Body of a fan-cooled motor; 3,000 a year. Datum: front end face and shaft axis.

- Holds a steel stator core, 170.09 mm across, from 37.5 to 252.5 mm; it goes in from the rear and must sit tight when cold.
- Four M6 dog-point screws at 145 mm, one on each side's centre line, key the core against 310 N m.
- Ends at 307.5 mm. Each end takes a 170 mm spigot, 9 mm long with an O-ring, and eight M6 screws at (±52, ±77) and (±77, ±52).
- Four duct panels rest 97 mm from the axis, with M3 screws 28 mm each side of centre at 101.5, 161.5, 221.5 and 281.5 mm. Along each row of screws a tongue 4.2 mm wide reaches in to 95.5 mm. Their fins reach in to 93 mm near the middle of each side, to 94 mm at 42 mm off centre, and to 70 mm more than 62 mm off centre.
- On top: a 30 mm lead passage at 282.5 mm with a flat seat 88 mm up, and an M6 earth post at 185.5 mm, 32 mm off centre, seated 93.7 mm up. On the other side of centre the fan's 5 mm cable runs in from the rear end to 284.5 mm, 46.3 mm off centre and 92 mm up.
- Sheds about 1.5 kW to air along its outside; reaches 92 °C; inside stays IP65.

Heat has to leave along the whole length and the outside is the same all the way, so this is an extrusion in 6063-T6, which conducts well.

The barrel is 180 mm over a 170 mm bore. In its 5 mm wall the 0.09 mm fit gives about 69,000 × 0.09 / 170 = 37 MPa of hoop stress. Ribs rise to 97 mm, where they carry the panels and pass heat into them.

Eight 5 mm ports are extruded in and tapped M6, 17 mm deep, at both ends, so no long drilling is needed. The M3 holes are blind, which keeps the body sealed; the four M6 holes for the dog-point screws run through and need a sealing thread lock.

The bore narrows to 169 mm in front of the core and leaves a 0.5 mm shoulder to stop it. Both mouths flare by 0.8 mm to lead the O-rings in. Over the last 120 mm the rib tips are turned to 219 mm, true to the bore; they hold the piece while its front is bored.

The part in build123d (millimetres):

```python
"""Housing."""

import math
from build123d import *

METRIC = {3: (0.5, 3.4, 5.5, 2.5), 4: (0.7, 4.5, 7, 3), 5: (0.8, 5.5, 8.5, 4), 6: (1, 6.6, 10, 5), 8: (1.25, 9, 13, 6), 12: (1.75, 13.5, 18, 10)}
LOCK_WASHER = (6.4, 11, 0.7)
DRILL_ANGLE = 140
ORING_RAMP, ORING_RAMP_L = 0.8, 2.2  # a 20 degree lead-in whose mouth is wider than the fitted ring
GASKET_GAP = 1.4
FLANGE_T = 18.5
TIE_U, TIE_V = 52, 77  # the eight housing screws
HOUSING_END_X = 326
HOUSING_L = HOUSING_END_X - FLANGE_T
BARREL_D, RIB_V = 180, 97
STATOR_SEAT, STATOR_STOP_D, FRONT_REGISTER_L = 170, 169, 11
GRIP_D, GRIP_L = 219, 120  # the rib tips at the rear are turned true to the bore, and hold the housing while its front is bored
PAD_U, SCREW_RIB_U, EDGE_RIB_U, TIE_BOSS_U = 8.5, (22.5, 39.5), (49.5, 54), 57.5
CHANNEL_V = 89
ROW_U, ROW_X = 28, (120, 180, 240, 300)  # the shroud's screws
ROW_GROOVE_W, ROW_GROOVE_V = 5, 94
ROW_TAP, ROW_DRILL = 7, 9.5
TIE_TAP = 17
LEAD_X, LEAD_HOLE, LEAD_SEAT_D, LEAD_SEAT_V = 301, 30, 38, 88
SHEET_T, SHEETS, STACK_X = 0.5, 430, 56
STACK_L = SHEET_T * SHEETS
LOCK_THREAD = 6
LOCK_X = STACK_X + STACK_L / 2
LOCK_NOTCH_R = 83
SHROUD_V = 109
BOX_X, BOX_V = 239, SHROUD_V + GASKET_GAP
EARTH_Z = 19
POST_X = -35
POST_U = -32
POST_L = 35
POST_SEAT_D, POST_SEAT_V, POST_SEAT_TAP, POST_SEAT_DRILL = 20, BOX_V + EARTH_Z - POST_L - LOCK_WASHER[2], 11, 12.5  # a bare spot face with a blind hole
UP = (Align.CENTER, Align.CENTER, Align.MIN)


def mirrored(half):
    """A whole outline from its half on the positive side."""
    return [*half, *[(-a, *rest) for a, *rest in reversed(half) if a]]


def outline(corners):
    with BuildSketch() as flat:
        Polygon(*[c[:2] for c in corners], align=None)
        for radius in sorted({c[2] for c in corners if len(c) > 2}):
            spots = [c[:2] for c in corners if c[2:] == (radius,)]
            fillet([v for v in flat.vertices() if any(math.dist(s, (v.X, v.Y)) < 1e-6 for s in spots)], radius)
    return flat.sketch


def core_d(thread):
    return round(thread - METRIC[thread][0], 1)


def tapped(thread, tap, drill):
    """A blind tapped hole, from z = 0 down."""
    r = core_d(thread) / 2
    point = r / math.tan(math.radians(DRILL_ANGLE / 2))
    with BuildPart() as hole:
        with BuildSketch(Plane.XZ):
            Polygon((0, 0), (0, -drill - point), (r, -drill), (r, -tap), (thread / 2, -tap), (thread / 2, 0), align=None)
        revolve(axis=Axis.Z)
    return hole.part


TIES = [(a * u, b * v) for u, v in ((TIE_U, TIE_V), (TIE_V, TIE_U)) for a in (1, -1) for b in (1, -1)]


def housing_section():
    """The extrusion's outside: a barrel with a pad and two ribbed screw bosses on each side."""
    left, right = ROW_U - ROW_GROOVE_W / 2, ROW_U + ROW_GROOVE_W / 2
    pad = [(PAD_U, 80), (PAD_U, RIB_V, 1)]
    boss = [(SCREW_RIB_U[0], 60), (TIE_BOSS_U, 60), (TIE_BOSS_U, RIB_V - 3.5, 2), (EDGE_RIB_U[1], RIB_V - 3.5, 0.5), (EDGE_RIB_U[1], RIB_V, 1), (EDGE_RIB_U[0], RIB_V, 1),
            (EDGE_RIB_U[0], CHANNEL_V, 2), (SCREW_RIB_U[1], CHANNEL_V, 2), (SCREW_RIB_U[1], RIB_V, 1), (right, RIB_V, 0.5), (right, ROW_GROOVE_V, 0.5),
            (left, ROW_GROOVE_V, 0.5), (left, RIB_V, 0.5), (SCREW_RIB_U[0], RIB_V, 1)]
    with BuildSketch() as section:
        Circle(BARREL_D / 2)
        with PolarLocations(0, 4):
            add(outline(mirrored(pad)))
            add(outline(boss))
            add(outline([(-u, *rest) for u, *rest in boss]))
        fillet([v for v in section.vertices() if abs(math.hypot(v.X, v.Y) - BARREL_D / 2) < 1e-3 and min(abs(v.X), abs(v.Y)) > 1], 1.5)
    return section.sketch


STOP_Z = STACK_X - FLANGE_T
HOUSING_FRONT = [(STATOR_SEAT / 2 + ORING_RAMP, 0), (STATOR_SEAT / 2, ORING_RAMP_L), (STATOR_SEAT / 2, FRONT_REGISTER_L), (STATOR_STOP_D / 2, FRONT_REGISTER_L + 2), (STATOR_STOP_D / 2, STOP_Z)]
HOUSING_REAR = [(STATOR_SEAT / 2 + ORING_RAMP, HOUSING_L), (STATOR_SEAT / 2, HOUSING_L - ORING_RAMP_L), (STATOR_SEAT / 2, STOP_Z)]
HOUSING_GRIP = [(GRIP_D / 2, HOUSING_L), (GRIP_D / 2, HOUSING_L - GRIP_L), (GRIP_D / 2 + 2, HOUSING_L - GRIP_L - 2)]

with BuildPart() as housing:
    with BuildSketch():
        add(housing_section())
        with Locations(*TIES):
            Circle(core_d(6) / 2, mode=Mode.SUBTRACT)  # screw ports
    extrude(amount=HOUSING_L)
    with BuildSketch(Plane.XZ):
        Polygon((0, 0), *HOUSING_FRONT, *HOUSING_REAR[::-1], (0, HOUSING_L), align=None)
        Polygon(*HOUSING_GRIP, (HOUSING_GRIP[-1][0], HOUSING_L), align=None)
    revolve(axis=Axis.Z, mode=Mode.SUBTRACT)
    with Locations(*[(u, v, z) for u, v in TIES for z in (0, HOUSING_L - TIE_TAP)]):
        Cylinder(3, TIE_TAP, align=UP, mode=Mode.SUBTRACT)
    with PolarLocations(0, 4):
        with Locations(*[Plane((side * ROW_U, ROW_GROOVE_V, x - FLANGE_T), z_dir=(0, 1, 0)) for x in ROW_X for side in (1, -1)]):
            add(tapped(3, ROW_TAP, ROW_DRILL), mode=Mode.SUBTRACT)
        with Locations(Plane((0, RIB_V, LOCK_X - FLANGE_T), z_dir=(0, 1, 0))):
            Hole(LOCK_THREAD / 2, RIB_V - LOCK_NOTCH_R)
    with Locations(Plane((0, LEAD_SEAT_V, LEAD_X - FLANGE_T), z_dir=(0, 1, 0))):
        Cylinder(LEAD_SEAT_D / 2, 20, align=UP, mode=Mode.SUBTRACT)
        Cylinder(LEAD_HOLE / 2, 20, mode=Mode.SUBTRACT)
    with Locations(Plane((POST_U, POST_SEAT_V, BOX_X + POST_X - FLANGE_T), z_dir=(0, 1, 0))):
        Cylinder(POST_SEAT_D / 2, 10, align=UP, mode=Mode.SUBTRACT)
        add(tapped(6, POST_SEAT_TAP, POST_SEAT_DRILL), mode=Mode.SUBTRACT)

result = housing.part
```
